The camera head of a pipe robot turns slowly on an aluminium shaft that points forward through the front bumper, and this part is the shaft's only bearing. Take the bumper's front face and the shaft's axis as datums. The PETG bumper is 18 mm high there, 8.5 mm of it above the axis, and has a 13.0 mm bore, 7.7 mm long and open behind, with a 0.8 mm chamfer at its mouth, and two pilot holes for 2.9 mm screws 10.5 mm either side. The journal is 7.95 mm in diameter. Its 10 mm collar, with a 0.4 mm root radius, stands 5.1 mm ahead of the face, and a driver on its other end stands 8.2 mm behind it. The head's flange sweeps round 6 mm ahead of the face. When the head hits a stone the shaft brings 320 N of thrust and a 6.4 N m bending moment. It works dry, in dust; 20 a year.

Bending decides this bearing, so it uses all the length between collar and driver: a 13 mm bore, made of an 8 mm spigot behind the face and 5 mm of plate and boss in front. Less the chamfer at its mouth, the peak edge pressure is 6 x 6400/(8 x 12.6²) = 30 MPa, under the 48 MPa or so that PA12 stands briefly.

The 12.9 mm spigot grips the bumper's bore over 6.9 mm. Alone it would press there with 6 x 6400/(12.9 x 6.9²) = 63 MPa, which is too much. But the thrust seats the plate on the bumper's face, at worst about 8 mm from the axis, by the top edge, and so takes 320 x 8 = 2600 N mm of the moment. The other 3800 N mm press the spigot with 38 MPa, which PA12 and PETG stand briefly, so the part holds even without help from its two screws. The spigot's 0.8 mm root radius lies in the bore's chamfer. The plate is 32 x 19 mm and only 2.5 mm thick, so that the screw heads stay clear of the turning flange. The 12 mm boss gives the collar its thrust face, and a 0.4 mm chamfer clears the collar's root.

Boss and spigot stand on opposite faces, so a filament print would need support. Powder printing needs none. The bore is then reamed to 8 mm, and nylon runs dry on the shaft.

CAD program (FreeCAD, mm):

```python
"""Bearing plate. Its back is y = 0."""

import FreeCAD as App
import Part
from FreeCAD import Vector

DECK_Z = 61
M3_CLEAR = 3.4
BUMPER_H = 18
PLATE_W, PLATE_T, PLATE_SCREWS, PLATE_BOSS_D, PLATE_BOSS_L = 32, 2.5, 21, 12, 2.5
SCAN_Z = 52.5
SPIGOT_D = 12.9
SPIGOT_L = 8
SPIGOT_ROOT_R = 0.8
HORN_D = 8
HORN_ROOT_R = 0.4
REAR = Vector(0, 1, 0)
AHEAD = Vector(0, -1, 0)


def rod(d, length, at=Vector(0, 0, 0), way=REAR):
    """A cylinder from a point along a direction."""
    return Part.makeCylinder(d / 2, length, at, way)


def rims(shape, d, y):
    """The circular edges of a diameter at a height along Y."""
    return [e for e in shape.Edges
            if isinstance(e.Curve, Part.Circle)
            and abs(e.Curve.Radius - d / 2) < 1e-4
            and abs(e.Curve.Center.y - y) < 1e-4]


height = BUMPER_H + 1
mid_z = DECK_Z - SCAN_Z - BUMPER_H / 2 + 0.5
plate = Part.makeBox(PLATE_W, PLATE_T, height, Vector(-PLATE_W / 2, -PLATE_T, mid_z - height / 2))
plate = plate.makeFillet(1, [e for e in plate.Edges if abs(e.Length - PLATE_T) < 1e-4])

boss_end = -(PLATE_T + PLATE_BOSS_L)
plate = plate.fuse(rod(PLATE_BOSS_D, PLATE_T + PLATE_BOSS_L, way=AHEAD)).removeSplitter()
plate = plate.makeFillet(0.8, rims(plate, PLATE_BOSS_D, boss_end))

plate = plate.fuse(rod(SPIGOT_D, SPIGOT_L, way=REAR)).removeSplitter()
plate = plate.makeChamfer(0.3, rims(plate, SPIGOT_D, SPIGOT_L))
plate = plate.makeFillet(SPIGOT_ROOT_R, rims(plate, SPIGOT_D, 0))

plate = plate.cut(rod(HORN_D, SPIGOT_L + PLATE_T + PLATE_BOSS_L, Vector(0, SPIGOT_L, 0), AHEAD))  # reamed
plate = plate.makeChamfer(HORN_ROOT_R, rims(plate, HORN_D, boss_end))

for s in (-1, 1):
    plate = plate.cut(rod(M3_CLEAR, PLATE_T, Vector(s * PLATE_SCREWS / 2, 0, 0), AHEAD))

result = plate
Part.show(result)
```
